- One half of the lid on a robot's base, taken off for each service by one person. The same part should serve left and right.
- Datum: drive axle's middle, x forward, y left; described as the left half.
- Body outline below: x −448 to 465, y = 320, corner radius 90, front bow radius 1500. Its rim carries the outer edge.
- Post: 68 x 66 mm, centred at x = −383, y = 0.
- Glass pane: 9 mm thick on y = 0, from the post to x = 396. Rails beside it carry the inner edge out to y = 30.
- The half leaves by sliding 19 mm outboard, then lifting.
- Hooks and a tab are joined underneath.
- Load: a 50 N hand anywhere.
- 400 a year.

Because one person lifts it off often, the lid is aluminium: about 2.3 kg at 3 mm, where steel of that thickness would weigh nearly three times as much. The free span between rail and rim is about 290 mm. A strip 300 mm wide sinks by some 0.5 mm under 50 N; at 2 mm thickness it would be 1.8 mm and feel weak.

The plate is flat and is cut by laser, with no feature that belongs to one face. Turned over, it is the other half, until hooks and tab are spot-welded on. A matt dark powder coat follows the welding.

It overhangs the body by 2 mm, which hides small errors of the rim. The cut-out clears the post by 0.8 mm, and the slit leaves 2 mm beside and in front of the glass. Both open towards the middle, so the half can slide straight outboard.

The part in CadQuery (millimetres):

```python
"""Deck half. The left half; turned over, it is the right one. x and y start at the drive axle's middle, z at the middle of the plate's thickness."""

import math
import cadquery as cq

rear_x, front_x, half_width = -448, 465, 320
corner_r, bow_r = 90, 1500
roll_flat = 3  # flat between two rolled radii
corner_y = half_width - corner_r
bow_angle = math.asin(corner_y / math.hypot(bow_r - corner_r, roll_flat)) - math.atan(roll_flat / (bow_r - corner_r))
rear_corner_x = rear_x + corner_r
front_corner_x = front_x - bow_r + (bow_r - corner_r) * math.cos(bow_angle) - roll_flat * math.sin(bow_angle)
deck_t, deck_over, deck_gap, deck_seam = 3, 2, 0.8, 1
post_x = -383
post_l = 68
post_w = 66
post_r = 3
glass_t = 4
panel_t = 2
back_t = 3
pane_t = glass_t + panel_t + back_t
glass_x1 = 396

r, bow = corner_r + deck_over, bow_r + deck_over
seam_angle = math.asin(deck_seam / 2 / bow)


def bow_point(angle):
    """A point on the deck's front edge, seen from the bow's centre."""
    return (front_x - bow_r + bow * math.cos(angle), bow * math.sin(angle))


slit_end = glass_x1 + 2
post_hole = (
    cq.Workplane("XY")
    .box(post_l + 2 * deck_gap, post_w + 2 * deck_gap, deck_t)
    .edges("|Z")
    .fillet(post_r)
    .translate((post_x, 0, 0))
)
slit = (
    cq.Workplane("XY")
    .box(slit_end - post_x, pane_t + 4, deck_t)
    .edges("|Z")
    .fillet(1)
    .translate(((post_x + slit_end) / 2, 0, 0))
)

deck = (
    cq.Workplane("XY")
    .moveTo(*bow_point(seam_angle))
    .threePointArc(bow_point((seam_angle + bow_angle) / 2), bow_point(bow_angle))
    .lineTo(front_corner_x + r * math.cos(bow_angle), corner_y + r * math.sin(bow_angle))
    .tangentArcPoint((front_corner_x, corner_y + r), relative=False)
    .lineTo(rear_corner_x, corner_y + r)
    .tangentArcPoint((rear_corner_x - r, corner_y), relative=False)
    .lineTo(rear_corner_x - r, deck_seam / 2)
    .close()
    .extrude(deck_t / 2, both=True)
    .cut(post_hole)
    .cut(slit)
)

result = deck
```
